A robot shows its state by a coloured light at the end of its last joint. We need the cover that the light shines through.

It closes a round cap whose flat rim is Ø93. A foam gasket lies on the rim from 44 to 46.4 mm radius; it is 1.5 mm thick and should be squeezed to 1 mm. Measured down from the rim, the cap's tray floor is at 10 mm. On it lies a 1.6 mm lamp board, Ø66, with its lamps near the edge, and nothing else holds that board down.

Three bosses under the tray have pilot holes for 2.9 mm tapping screws, 7 mm deep, at 24 mm radius and 120° apart. The board has 3.2 mm holes to match.

The joint is rated IP54 and gets knocked now and then. Keep the cover within 10 mm above the rim. 1,000 a year.

The cover must pass light, survive knocks and carry its own clamping features. One polycarbonate moulding does all three.

It is a shallow lid with a 2 mm wall, standing 6 mm above the cap's rim once the gasket is squeezed to 1 mm. The outer edge has a 4 mm radius, so a knock slides off. The rim follows the cap's outline and presses on the gasket all round.

Three hollow feet reach down from the lid to the lamp board. They clamp it to the tray, so the board needs no screws of its own. The screws pass through the feet into the cap's bosses. The feet widen from Ø8.4 to Ø9 toward the lid, as draft for the mould.

Each screw hole would be a leak. The head therefore sits in a pocket inside the foot, on a small O-ring: a 0.8 mm cord in a groove 0.65 mm deep. The head closes on solid plastic and cannot crush the ring further.

The part in CadQuery (millimetres):

```python
"""Light ring. The origin lies in the joint: the cap's rim is at z = 72, its tray floor at z = 62, and z points out of the cap."""

import math
import cadquery as cq

TAPER = 1.5  # of the barrel's end and the cap
GASKET_FITTED = 1
RIB_ANGLES = (60, 180, 300)
BOARD = 1.6
TAPER_R, TAPER_Z = 47.5, 35
LAMP_CAP_TOP = 72
LIGHT_RING_TOP = 78
LAMP_TRAY_R = 35
LAMP_TRAY = 10
LAMP_SCREW_R = 24
LIGHT_WALL = 2
SCREW_SEAL_FITTED = 0.65
SCREW_SEAL_GROOVE = 4.8


def taper_r(z):
    return TAPER_R - (z - TAPER_Z) * math.tan(math.radians(TAPER))


def cap_body(low, top, edge, dish, wall=0.0):
    """A cap's outside, or with a wall its inside, from low up. dish: radius, width of its slope, and depth."""
    dish_r, width, depth = dish
    high, shift = top - wall, wall * math.tan(math.atan2(depth, width) / 2)
    return (
        cq.Workplane("XZ")
        .polyline([
            (0, low),
            (taper_r(low) - wall, low),
            (taper_r(high) - wall, high),
            (dish_r + shift, high),
            (dish_r - width + shift, high - depth),
            (0, high - depth),
        ])
        .close()
        .revolve(360, (0, 0, 0), (0, 1, 0))
        .faces(">Z")
        .edges(cq.selectors.RadiusNthSelector(-1))
        .fillet(edge - wall)
    )


LAMP_SCREWS = cq.Workplane(origin=(0, 0, LAMP_CAP_TOP - LAMP_TRAY)).polarArray(
    LAMP_SCREW_R, RIB_ANGLES[0], 360, len(RIB_ANGLES)
)
LAMP_SCREW_SEAT = 7
LIGHT_RING_FORM = LAMP_CAP_TOP + GASKET_FITTED, LIGHT_RING_TOP, 4, (LAMP_TRAY_R + 2, 2, 0.6)


def light_ring_pockets():
    """For each screw's head, and for the O-ring under it."""
    groove, floor = SCREW_SEAL_GROOVE / 2, -SCREW_SEAL_FITTED
    pocket = (
        cq.Workplane("XZ")
        .polyline([(0, floor), (groove, floor), (groove, 0), (3, 0), (3.2, 12), (0, 12)])
        .close()
        .revolve(360, (0, 0, 0), (0, 1, 0))
        .translate((0, 0, BOARD * 0 + LAMP_SCREW_SEAT))
        .val()
    )
    return LAMP_SCREWS.eachpoint(lambda at: pocket.moved(at))


# feet that hold the lamp board down
foot = cq.Solid.makeCone(
    4.2, 4.5, LIGHT_RING_TOP - LAMP_CAP_TOP + LAMP_TRAY - BOARD - LIGHT_WALL, cq.Vector(0, 0, BOARD)
)
screw_hole = cq.Solid.makeCylinder(1.6, LAMP_SCREW_SEAT, cq.Vector(0, 0, BOARD))

result = (
    cap_body(*LIGHT_RING_FORM)
    .cut(cap_body(*LIGHT_RING_FORM, LIGHT_WALL))
    .union(LAMP_SCREWS.eachpoint(lambda at: foot.moved(at)))
    .cut(LAMP_SCREWS.eachpoint(lambda at: screw_hole.moved(at)))
    .cut(light_ring_pockets())
)
```
